The red emergency button on a chiller's front needs a guard, so that nobody leaning on the machine or pushing a trolley stops it by mistake.

- Datum: the front of a 2.5 mm steel leaf, on the button's axis. The leaf is flat for 35 mm all round.
- The button's threaded neck passes a 22.3 mm hole in the leaf. A nut behind the leaf draws the button's 29.5 mm collar toward it.
- The button's head is 40 mm across. It ends 29 mm above the collar's seat and travels 5 mm.
- A palm must still work the button, and fingers must twist it free.
- A palm strike of 250 N may land on the guard.
- The front panel's outer face lies 1.5 mm ahead of the leaf. The panel comes off forward over the guard, through an 80 mm hole.
- Colour: yellow, to set off the button.
- Indoor use; 400 a year.

A flat knock has to meet the guard before the button, while a palm and fingertips still get in. The guard is therefore a round cup. It is turned from yellow acetal, which needs no mould for 400 a year and keeps its colour if scratched.

The 2.5 mm floor has a 22.3 mm hole and is held under the button's collar, so it needs no screws. The rim stands 33.5 mm from the leaf, or 31 mm above the collar's seat. That is 2 mm beyond the button, so a flat board stops on the rim, but a palm presses into the 62 mm mouth. The mouth leaves 11 mm round the head for twisting fingers.

The wall is 2 mm thick. Spread round the rim, a strike gives 250 N / (π × 64 × 2 mm²) = 0.6 MPa. The foot is 68 mm across and the cup above it 66, so the panel's 80 mm hole clears it by 6 mm all round.

The part in build123d (millimetres):

```python
"""Stop guard."""

from build123d import *

SKIN = 1.2
GAP = 0.3
GUARD_D = 67
GUARD_OUT = 32
GUARD_FLOOR = 2.5
BUTTON_HOLE = 22.3


def contour(*profile):
    """A face through these points; a third number rounds that corner or, if negative, chamfers it."""
    with BuildSketch(mode=Mode.PRIVATE) as face:
        Polygon(*(point[:2] for point in profile), align=None)
        for u, v, size in (point for point in profile if len(point) == 3):
            (fillet if size > 0 else chamfer)(face.vertices().sort_by_distance((u, v, 0))[0], abs(size))
    return face.sketch


def turned(*profile, mode=Mode.ADD):
    """Revolves a contour of (radius, height) points about z."""
    revolve(Plane.XZ * contour(*profile), Axis.Z, mode=mode)


r, top = GUARD_D / 2, GUARD_OUT + SKIN + GAP
with BuildPart() as guard:
    turned((BUTTON_HOLE / 2, 0), (r + 0.5, 0), (r + 0.5, 8), (r - 0.5, 8), (r - 0.5, top, 0.5), (r - 2.5, top, 0.5), (r - 2.5, GUARD_FLOOR, 1), (BUTTON_HOLE / 2, GUARD_FLOOR))

result = guard.part
```
